Hands and dry leaves must be kept off a muffler that reaches 300 °C. X and Y (up) count from the muffler's axis, Z outward from a plane 10 mm off the exhaust face. The muffler's rim is 63 × 61 mm, its outer face lies at Z 21.3, and a spark arrestor 16 mm across stands at X 13 and ends at Z 37.3. Two M5 threads are available on the fan tray above, at (-28, 41.8) and (9, 41.8), in faces at Z 17; the tray's edge begins at Y 37 and stands out to Z 16 at X -40, Z 8 at X 0 and Z 5.5 at X 9. The part shakes with the engine and is brushed by branches. Make 30,000 a year.

A metal guard would itself grow hot to the touch. Glass-filled nylon conducts little, but it softens well below 300 °C, so distance protects it. The guard is an injection-moulded box with 2.5 mm walls, standing about 10 mm off the muffler's rim and nearly 25 mm off its outer face. The temperature it reaches must still be tested.

It reaches from Z 0 to 48.5 mm, which sinks the arrestor 11.2 mm. A guard that ended at Z 38.5 would miss the brief: at 1.2 mm inside, the arrestor can burn a hand that merely brushes the opening. A finger pushed in would still reach it, so a hot-surface sign is moulded beside the opening. The sign is a triangle 24 mm wide, sunk 0.5 mm so that branches don't wear it away. A 34 mm opening leaves about 9 mm round the arrestor for the gas, which still clears the edge by over 6 mm if it spreads by 12 degrees to each side. Three slots 4.4 mm wide let warm air out but keep fingers out.

Both fixings are at the top, so the lower edge hangs free. The screws sit in deep wells, whose 7.92 mm holes take steel sleeves against creep. The upper wall is cut away to clear the tray. Walls lean by 1.5 degrees for the mould.

CAD program (FreeCAD, mm):

```python
"""Muffler guard."""

import FreeCAD as App
import Part
from FreeCAD import Vector
from math import radians, tan

GASKET = 0.5
DRAFT = 1.5
WALL = 2.5
LIMITER_HOLE = 7.92
DECK = 31
TRAY_Z = 37
EXHAUST_Z = 27.5
OUTLET = (13, 0)
EXHAUST_X = -DECK - GASKET - EXHAUST_Z
MUFFLER_GUARD, MUFFLER_GUARD_Y, MUFFLER_GUARD_H = (-44, 44, -43, 50.5, 12), 41, 48.5  # sinks the spark arrestor 11.2
SIGN_AT, SIGN_DEPTH = (24, 20), 0.5  # the middle of the sign's lower edge
GUARD_PADS, GUARD_PAD_Y = [(-31, 41.8), (-68, 41.8)], 58  # on the fan tray


def outline(inset, z, draw_in=0.0):
    """The guard's rounded rectangle, drawn in by inset."""
    x0, x1, y0, y1, r = MUFFLER_GUARD
    corners = [(x1 - r, y1 - r, 0), (x0 + r, y1 - r, 90), (x0 + r, y0 + r, 180), (x1 - r, y0 + r, 270)]
    arcs = [
        Part.makeCircle(r - inset - draw_in, Vector(x, y, z), Vector(0, 0, 1), angle, angle + 90)
        for x, y, angle in corners
    ]
    edges = []
    for arc, following in zip(arcs, arcs[1:] + arcs[:1]):
        edges += [arc, Part.makeLine(arc.Vertexes[-1].Point, following.Vertexes[0].Point)]
    return Part.Wire(edges)


def boss(points, d, z0, z1, draft=0.0):
    """Upright round bosses, d across at z0; they narrow by the draft on their way to z1."""
    height = z1 - z0
    if draft:
        solid = Part.makeCone(d / 2, d / 2 - height * tan(radians(draft)), height, Vector(0, 0, z0))
    else:
        solid = Part.makeCylinder(d / 2, height, Vector(0, 0, z0))
    return [solid.translated(Vector(x, y, 0)) for x, y in points]


def prism(points, direction):
    """A closed polygon, extruded."""
    corners = [Vector(*p) for p in points]
    return Part.Face(Part.makePolygon(corners + corners[:1])).extrude(direction)


MUFFLER_GUARD_SCREWS, MUFFLER_GUARD_SEAT = [(EXHAUST_X - x, z) for x, z in GUARD_PADS], GUARD_PAD_Y - MUFFLER_GUARD_Y


def muffler_guard_body(inset):
    height = MUFFLER_GUARD_H - inset
    upper = outline(inset, height, height * tan(radians(DRAFT)))
    body = Part.makeLoft([outline(inset, 0), upper], True, True)
    rim = [e for e in body.Edges if e.BoundBox.ZMin > height - 0.01]
    return body.makeFillet(6 - inset, rim)


seat, top = MUFFLER_GUARD_SEAT, MUFFLER_GUARD_H

core = muffler_guard_body(WALL / 2)
bosses = [core.common(b) for b in boss(MUFFLER_GUARD_SCREWS, 14.6, seat, top, -1)]

# clears the fan tray
tray = prism(
    [(x, TRAY_Z - 1, z) for x, z in [(-50, 0), (-50, seat), (-25, seat), (0, 9.5), (12, 7), (18, 0)]],
    Vector(0, 60 - TRAY_Z + 1, 0),
)

slots = []
for x in (-32, -23, -14):
    slot = Part.makeBox(4.4, 56, WALL, Vector(x - 4.4 / 2, -2 - 56 / 2, top - WALL))
    upright = [e for e in slot.Edges if e.BoundBox.ZLength > WALL / 2]
    slots.append(slot.makeFillet(2, upright))

# hot-surface sign beside the opening: a triangle round three waves over a bar
sign = Vector(SIGN_AT[0], SIGN_AT[1], top - SIGN_DEPTH)
sign_up = Vector(0, 0, SIGN_DEPTH)
sign_frame = (
    prism([(-12, 0, 0), (12, 0, 0), (0, 20.8, 0)], sign_up)
    .cut(prism([(-9.4, 1.5, 0), (9.4, 1.5, 0), (0, 17.8, 0)], sign_up))
    .translated(sign)
)
sign_bar = Part.makeBox(11, 1.2, SIGN_DEPTH, sign + Vector(-11 / 2, 3.6 - 1.2 / 2, 0))
wave = Part.Face(
    Part.Wire(
        [
            Part.Arc(Vector(-0.6, 5.2, 0), Vector(-1.1, 6.45, 0), Vector(-0.6, 7.7, 0)).toShape(),
            Part.Arc(Vector(-0.6, 7.7, 0), Vector(-0.1, 8.95, 0), Vector(-0.6, 10.2, 0)).toShape(),
            Part.makeLine(Vector(-0.6, 10.2, 0), Vector(0.6, 10.2, 0)),
            Part.Arc(Vector(0.6, 10.2, 0), Vector(1.1, 8.95, 0), Vector(0.6, 7.7, 0)).toShape(),
            Part.Arc(Vector(0.6, 7.7, 0), Vector(0.1, 6.45, 0), Vector(0.6, 5.2, 0)).toShape(),
            Part.makeLine(Vector(0.6, 5.2, 0), Vector(-0.6, 5.2, 0)),
        ]
    )
).extrude(sign_up)
sign_waves = [wave.translated(sign + Vector(x, 0, 0)) for x in (-2.4, 0, 2.4)]

result = (
    muffler_guard_body(0)
    .cut(muffler_guard_body(WALL))
    .fuse(bosses)
    .cut(boss(MUFFLER_GUARD_SCREWS, 10.4, seat + WALL, top, -1))
    .cut(boss(MUFFLER_GUARD_SCREWS, LIMITER_HOLE, seat, seat + WALL))
    .cut(tray)
    .cut(boss([OUTLET], 34, top - WALL, top))
    .cut(slots)
    .cut(sign_frame)
    .cut(sign_bar)
    .cut(sign_waves)
    .removeSplitter()
)
Part.show(result)
```
